This knob locks the size setting of a hand-held bore gauge. It runs on an M4 × 0.7 stud that rises through a slot in a steel frame. A plain washer, 9 mm across and 0.8 mm thick, lies on the frame. Taking the washer's top as zero, the stud ends at 5.2 mm.

The clamped joint must resist 74 N along the slot, by friction of about 0.13 on two faces. Bare, oily fingers do the tightening, many times a day. As the stud travels along its slot, a coil spring passes close by, so nothing may reach further than 9.5 mm from the stud's axis. Above there is free space. Quantity: 2,000 a year.

Holding 74 N on two faces takes 74 / (2 × 0.13) = 285 N of pull. On M4 that is about 0.2 × 4 × 285 = 230 N mm, so I use nearly all the radius allowed: an 18 mm rim needs 13 N from each of two opposed fingers.

The knob is 6 mm high, which covers the stud's end by 0.8 mm, so no thread meets the fingers. A boss, 10 mm across and 1 mm high, bears on the whole washer and lifts the rim clear of it.

Stainless 303 turns cleanly and stands oily hands without plating. The piece is turned from bar, knurled, tapped through and tumbled. Chamfers of 0.4 mm take the edge off the rim. A plain rim is simpler to turn and to wipe, but gives too little grip: oily skin on smooth steel has a friction of about 0.15, so 13 N of turning force takes a pinch of 13 / 0.15 = 87 N, more than most fingertips can give, let alone many times a day. So the rim has a straight knurl of 0.8 mm pitch, 0.3 mm deep and 18 mm across the finished crests; at an effective friction of about 0.5, a pinch of 13 / 0.5 = 26 N does.

The part in CadQuery (millimetres):

```python
"""Clamp knob."""

import cadquery as cq

STUD_M = 4
KNOB_D, KNOB_H = 18, 6
KNOB_BOSS = 10
BOSS_H = 1
KNURL_GROOVES, KNURL_DEPTH = 71, 0.3  # 0.8 mm pitch; KNOB_D is across the crests

knob = (
    cq.Workplane("XY", origin=(0, 0, BOSS_H))
    .circle(KNOB_D / 2)
    .extrude(KNOB_H - BOSS_H)
    .edges("%CIRCLE")
    .chamfer(0.4)
    .faces("<Z")
    .workplane()
    .circle(KNOB_BOSS / 2)
    .extrude(BOSS_H)
    .faces(">Z")
    .workplane()
    .hole(STUD_M)
    .faces(">Z")
    .edges(cq.selectors.RadiusNthSelector(0))
    .chamfer(0.2)
    # Straight knurl: V grooves of 90 degrees, which run out in the rim's chamfers
    .faces(">Z")
    .workplane()
    .polarArray(KNOB_D / 2, 0, 360, KNURL_GROOVES)
    .polygon(4, 2 * KNURL_DEPTH)
    .cutBlind(-KNOB_H)
)

result = knob
```
